- Carries a robot joint's torque from its gear to the next link.
- Datum: the seam plane (z = 0) and axis; z runs into the joint.
- Next link: sixteen tooth hollows, 22.5° apart, flanks at 30° to the seam, 63.8 to 73.6 mm across. The one at 0° is 3 mm wide at its bottom and has a 1.7 mm hole at radius 33.4 mm for a key pin.
- Clamp: grips a 73.6 mm lip from z = 1.6 mm, at 30°, down to a 69.8 mm neck.
- Gear: 69.8 mm ring, face at z = 7, bore 51.6 mm, full of grease. Sixteen M3 threads on a 60 mm circle, from z = 17.5 to 23.
- At the centre: a pressed tube head, 14 mm; an 18 × 3 mm shaft seal at z = 7 to 10; an 8 mm wire guide.
- A cable-tie mount takes an M2.5 screw at (11, 5.5).
- Load: up to 90 N m. 5,000 a year.

Small teeth and a thin lip carry 90 N m, so the flange is 7075, turned from bar with teeth and holes milled.

It is a 6 mm disc with a toothed rim. A spigot 3 mm high centres it in the gear's bore, and a groove there takes a 1 mm O-ring that holds the grease. The seats for tube and shaft seal are turned about the same axis as the spigot.

M3 × 18 screws seat at z = 4. That leaves 3 mm of metal under the heads and 4.5 mm of thread in the gear. At 3 kN each they hold 16 × 3,000 × 0.15 × 0.030 = 216 N m by friction. They lie midway between teeth, so their counterbores cut into the rim at the gaps.

The key tooth is 1 mm narrower than its hollow, so the fifteen like teeth bear alone. The hole for the tie mount's screw is blind, which keeps the grease in.

The model, in CadQuery:

```python
"""Large output flange."""

from math import radians, tan
import cadquery as cq

M2_5_D, M2_5_PITCH = 2.5, 0.45
M3_CLEAR, M3_COUNTERBORE = 3.2, 5.8
WALL = 3
PILOT = 0.03
LEAD_IN = 0.3
TEETH, FLANK, KEY_TOOTH, TIP_GAP = 16, 30, 2, 0.2  # face coupling; the key tooth is wider
KEY_PIN = (1.5, 6)
KEY_PIN_PROUD = 2.5
FLANGE_FLOOR, FLANGE_PILOT = 1, 3
GROOVE_WIDTH = 1.3
GROOVE_DEPTH = 0.8
GROOVE_Z = 0.7
ANCHOR_FOOT = 1.5
ANCHOR_AT = (11, 5.5)
ANCHOR_SCREW = 5
SHAFT_NOSE = 12
SEAL_WIDTH = 3
SEAL_SECTION = 3
TUBE_HEAD = 14
LIP = 0.8
GUIDE_SEAT = 8

# coupling
lip, neck, lip_edge, tooth = 36.8, 34.9, 1.6, 1.4
bore = neck - WALL
face = TIP_GAP - tooth / 2

# gear
flex, flange_z = 25.7, 7
screw_circle, screw_seat, flange_screws = 30, 4, 16
flange_seal = round(4 * (flex + 0.1 - GROOVE_DEPTH)) / 2  # bore of the O-ring


def hole_depth(pitch, grip):
    """Full-diameter depth of a blind tapped hole, for a screw that goes in by grip."""
    return grip + 3.2 * pitch


def face_tooth(key=0):
    root = tooth / tan(radians(FLANK))
    crest = [(-key / 2, -tooth / 2), (key / 2, -tooth / 2)] if key else [(0, -tooth / 2)]
    return (
        cq.Workplane("YZ", origin=(bore - 2, 0, 0))
        .polyline([(-key / 2 - root, tooth / 2), *crest, (key / 2 + root, tooth / 2)])
        .close()
        .extrude(lip - bore + 3)
    )


# Turned body
top = flange_z + FLANGE_PILOT
pilot = flex + 0.1 - PILOT / 2
seal = SHAFT_NOSE / 2 + SEAL_SECTION
nose_seal_z = top - SEAL_WIDTH
profile = [
    (bore, face),
    (lip, face),
    (lip, lip_edge),
    (neck, lip_edge + (lip - neck) * tan(radians(FLANK))),
    (neck, flange_z - LEAD_IN),
    (neck - LEAD_IN, flange_z),
    (pilot, flange_z),
    (pilot, top - LEAD_IN),
    (pilot - LEAD_IN, top),
    (seal + LEAD_IN, top),
    (seal, top - LEAD_IN),
    (seal, nose_seal_z),
    (TUBE_HEAD / 2 + LEAD_IN, nose_seal_z),
    (TUBE_HEAD / 2, nose_seal_z - LEAD_IN),
    (TUBE_HEAD / 2, FLANGE_FLOOR + LIP),
    (GUIDE_SEAT / 2, FLANGE_FLOOR + LIP),
    (GUIDE_SEAT / 2, FLANGE_FLOOR),
    (bore, FLANGE_FLOOR),
]
flange = cq.Workplane("XZ").polyline(profile).close().revolve(360, (0, 0, 0), (0, 1, 0))

# O-ring groove
groove = (
    cq.Workplane("XY", origin=(0, 0, flange_z + GROOVE_Z))
    .circle(neck)
    .circle(flange_seal / 2)
    .extrude(GROOVE_WIDTH)
)
flange = flange.cut(groove)

# Gaps between the face teeth
gaps_z = face - TIP_GAP / 2
gaps = (
    cq.Workplane("XY", origin=(0, 0, gaps_z))
    .circle(lip + 0.5)
    .circle(bore - 1)
    .extrude(tooth / 2 - gaps_z)
)
for k in range(TEETH):
    one = face_tooth(0 if k else KEY_TOOTH)
    gaps = gaps.cut(one.rotate((0, 0, 0), (0, 0, 1), 360 * k / TEETH))
flange = flange.cut(gaps)

# The pin that stands in the key tooth
key_pin = (
    cq.Workplane("XY", origin=(bore + WALL / 2, 0, -tooth / 2 - KEY_PIN_PROUD))
    .circle(KEY_PIN[0] / 2)
    .extrude(KEY_PIN[1])
)
flange = flange.cut(key_pin)

# Flange screws, with their heads on the seam side
counterbores = (
    cq.Workplane("XY")
    .polarArray(screw_circle, 180 / TEETH, 360, flange_screws)
    .circle(M3_COUNTERBORE / 2)
    .extrude(screw_seat)
)
clearance = (
    cq.Workplane("XY")
    .polarArray(screw_circle, 180 / TEETH, 360, flange_screws)
    .circle(M3_CLEAR / 2)
    .extrude(top + 1)
)
flange = flange.cut(counterbores).cut(clearance)

# Tapped hole for the anchor
anchor = (
    cq.Workplane("XY", origin=(*ANCHOR_AT, FLANGE_FLOOR))
    .circle(M2_5_D / 2)
    .extrude(hole_depth(M2_5_PITCH, ANCHOR_SCREW - ANCHOR_FOOT))
)
result = flange.cut(anchor)
```
